A round sheet guard has an inspection opening onto the cables behind it, and the opening needs a lid. The guard's outside radius is 423 mm about a vertical axis. The opening is 10° wide, centred on 318°, and reaches from 120 to 206 mm above the floor.

Four flush M4 threaded inserts sit round it in the guard, at 311.5° and 324.5°, each at 111 and 215 mm high. Water and stone dust splash against the outside; there's no pressure and no load. A fitter should get it off with one key and without touching the rest of the guard. We build 500 machines a year, with one lid each.

The lid lies on the outside of the guard, so it can simply overlap the opening. It is 2 mm S235, laser cut, rolled to an inside radius of 423 mm so that it touches all over, and powder coated.

It spans 16° and reaches from 100 to 226 mm high, roughly 118 x 126 mm. That laps the opening by 3°, or 22 mm, at each side and by 20 mm above and below, so splashes have to run behind a wide joint before they get in. The inserts fall inside this lap, with 11 mm from each hole's centre to the edges.

The four holes are 4.5 mm for M4 screws. They are drilled in a jig once the sheet is curved, so they point at the axis as the inserts do.

The part in CadQuery (millimetres):

```python
"""Guard hatch."""

import math
import cadquery as cq

CLEAR = {3: 3.4, 4: 4.5, 5: 5.5, 6: 6.6, 8: 9, 10: 11, 12: 13.5, 16: 17.5, 20: 22, 24: 25}


def polar(radius, angle):
    return radius * math.cos(math.radians(angle)), radius * math.sin(math.radians(angle))


def radial(radius, angle, z):
    """The plane that looks out from the z axis."""
    return cq.Plane((*polar(radius, angle), z), xDir=(*polar(1, angle + 90), 0), normal=(*polar(1, angle), 0))


DECK_D = 842
GUARD_THICK = 2
HATCH_AT, HATCH_ARC, HATCH_Z = 318, 16, (100, 226)
HATCH_SCREWS = [(HATCH_AT + a, z) for a in (-6.5, 6.5) for z in (HATCH_Z[0] + 11, HATCH_Z[1] - 11)]
GUARD_R = DECK_D / 2


def shell(radius, middle, arc, z0, z1, thick=GUARD_THICK):
    """A rolled band about the z axis, which is the guard's."""
    return (
        cq.Workplane("XZ")
        .polyline([(radius, z0), (radius + thick, z0), (radius + thick, z1), (radius, z1)])
        .close()
        .revolve(arc, (0, 0), (0, 1))
        .rotate((0, 0, 0), (0, 0, 1), middle - arc / 2)
    )


hatch = shell(GUARD_R + GUARD_THICK, HATCH_AT, HATCH_ARC, *HATCH_Z)
for a, z in HATCH_SCREWS:
    screw = cq.Workplane(radial(GUARD_R + 2 * GUARD_THICK, a, z)).workplane(offset=1).circle(CLEAR[4] / 2).extrude(-5)
    hatch = hatch.cut(screw)

result = hatch
```
